Three shafts of a hand-worked switch mechanism run between two steel plates. Each shaft needs a bearing in both plates, and one part should serve all six places. Distances are from a plate's inner face, unless its outer face is named.

- Journals: 24.95 mm. Shoulders of 28 mm and more stand 3.2 mm off the inner face and need something to run against.
- Plates: 6 mm thick at the rear and 4 mm at the front, with bores of 29.96 mm.
- Outside the front plate a cam turns 4.7 mm off the plate's outer face.
- Motion: swings of up to 120°, greased.
- Worst load: someone leans on a blocked handle. A link 16 mm behind the rear plate's outer face then pushes with 6.9 kN, which puts about 8.4 kN on the rear bearing, at rest.
- Indoors, with condensation.
- Quantity: 4,800 a year.

High load, little movement and damp air suit a greased tin bronze, CuSn12. The bush is turned, and its bore is made in the set-up that turns the seat, so the two run true.

A flange of 36 × 3 mm lies on the plate's inner face. It gives the shaft's shoulder a thrust face with 0.2 mm of play, and it makes the bore 8 mm long in plates of only 4 and 6. Between its chamfers 7.2 mm carry load: 8,400 N / (25.1 × 7.2 mm) = 46 MPa, standing still.

The 30 mm seat is 0.04 larger than the plate's bore, so it is pressed in. The bore of 25.1 then closes to about 25.06 and leaves the journal some 0.1 mm. The seat is 5 mm long, a length that suits both plates: it ends 1 mm short of the rear plate's far face and stands 1 mm proud of the front plate, well clear of the cam.

The part in FreeCAD (millimetres):

```python
"""Plate bush."""

import FreeCAD as App
import Part
from FreeCAD import Vector

BUSH_BORE = 25.1  # about 25.06 once pressed in


def turned(points):
    """Revolves (radius, z) points about the z axis."""
    outline = [Vector(r, 0, z) for r, z in points]
    face = Part.Face(Part.makePolygon(outline + outline[:1]))
    return face.revolve(Vector(0, 0, 0), Vector(0, 0, 1), 360)


def steps(*runs, start=0, lead=0.5):
    """The profile of a stepped shaft from (diameter, length) runs, with a chamfer at each end."""
    points, z = [], start
    for d, length in runs:
        points += [(d / 2, z), (d / 2, z + length)]
        z += length
    first, last = points[0][0], points[-1][0]
    points = [(first - lead, start), (first, start + lead), *points[1:-1], (last, z - lead), (last - lead, z)]
    return [(0, start), *points, (0, z)]


def make_flanged_bush(bore, outside, length, flange, t):
    bush = turned(steps((outside, length - t), (flange, t), start=t - length, lead=0.3))
    bush = bush.cut(Part.makeCylinder(bore / 2, length, Vector(0, 0, t - length)))
    rims = [e for e in bush.Edges if isinstance(e.Curve, Part.Circle) and abs(e.Curve.Radius - bore / 2) < 1e-4]
    return bush.makeChamfer(0.4, rims)


result = make_flanged_bush(BUSH_BORE, 30, 8, 36, 3)
Part.show(result)
```
